Please design the block that anchors a suspension pivot in the chassis of a 120 kg indoor robot. We need 40 a year.

Take the pivot axis, which runs across the robot, as datum. The chassis is a bent trough of 4 mm mild steel. Its floor lies 17 mm below the axis and its upright rear wall 30 mm behind it, with an inside bend radius of 4 mm between them. An M10 bolt comes in along the axis from the outboard side and reaches 14 mm into the block. It clamps a steel sleeve, 20 mm outside and 10.5 mm inside, end-on against the block's outboard face. The suspension arm swings on this sleeve. The flange of its bush, 30 mm across, runs 0.2 mm off the block's face and 2 mm above the trough's floor.

The wheel outboard of it puts a tilting moment of 28 N m on that face with the robot at rest. The bolt is tightened to about 20 kN. The floors are mopped, so expect damp.

The block has to give the bolt a deep thread and the sleeve a square face, and pass 28 N m into thin sheet. I cut it from 20 mm S235, which welds to the trough without trouble.

Seen from the side it measures 47 x 49 mm. One edge stands on the floor and one against the rear wall, so weld seams about 40 mm long hold it in two directions. The foot of the outboard face must stay unwelded, because a fillet there would foul the bush's flange. The floor seam runs along the inboard face and across the front edge, and the wall gets a seam on both faces. These two lie 20 mm apart, so 28 N m puts 1.4 kN on each, which is little for 40 mm of weld. The corner between them is cut off by 6 mm, which clears the 4 mm bend. The top front corner is cut off at a slant.

The M10 thread goes right through. The bolt uses 14 mm of it, 1.4 diameters. It is tapped after welding, so that weld heat can't pull it out of line. At 20 kN the sleeve's end stays shut up to about 60 N m, twice the moment at rest. Powder coating keeps off the damp, but the thread and a 32 mm circle round it on the outboard face must be masked. Bolt and sleeve give only about 0.1 mm at 20 kN, so a coat that creeps under the sleeve would slacken the bolt. Grease guards the bare ring round the sleeve.

CAD program (CadQuery, mm):

```python
"""Pivot block, drawn lying on its side: x runs forward, y up and z through its thickness. The pivot axis lies at x = -95, y = 56."""

import cadquery as cq

PIVOT_X = -95
PIVOT_Z = 56
BLOCK_T, BLOCK_TOP, BLOCK_EDGE = 20, 88, 17  # the pivot's block, in the rear corner of the trough
STEEL = 4
FLOOR_Z = 39  # upper face of the trough's floor
TROUGH_X = 127


def pivot_block_flat():
    """Seen from the side. It is welded to the floor and the rear wall of the trough, and clears the bend between them."""
    wall, front, corner = STEEL / 2 - TROUGH_X, PIVOT_X + BLOCK_EDGE, 1.5 * STEEL
    return (
        cq.Workplane("XY")
        .polyline([
            (wall + corner, FLOOR_Z),
            (front, FLOOR_Z),
            (front, PIVOT_Z + BLOCK_EDGE),
            (PIVOT_X, BLOCK_TOP),
            (wall, BLOCK_TOP),
            (wall, FLOOR_Z + corner),
        ])
        .close()
    )


result = (
    pivot_block_flat()
    .extrude(BLOCK_T)
    .faces(">Z")
    .workplane(origin=(PIVOT_X, PIVOT_Z, BLOCK_T))
    .hole(10)
)
```
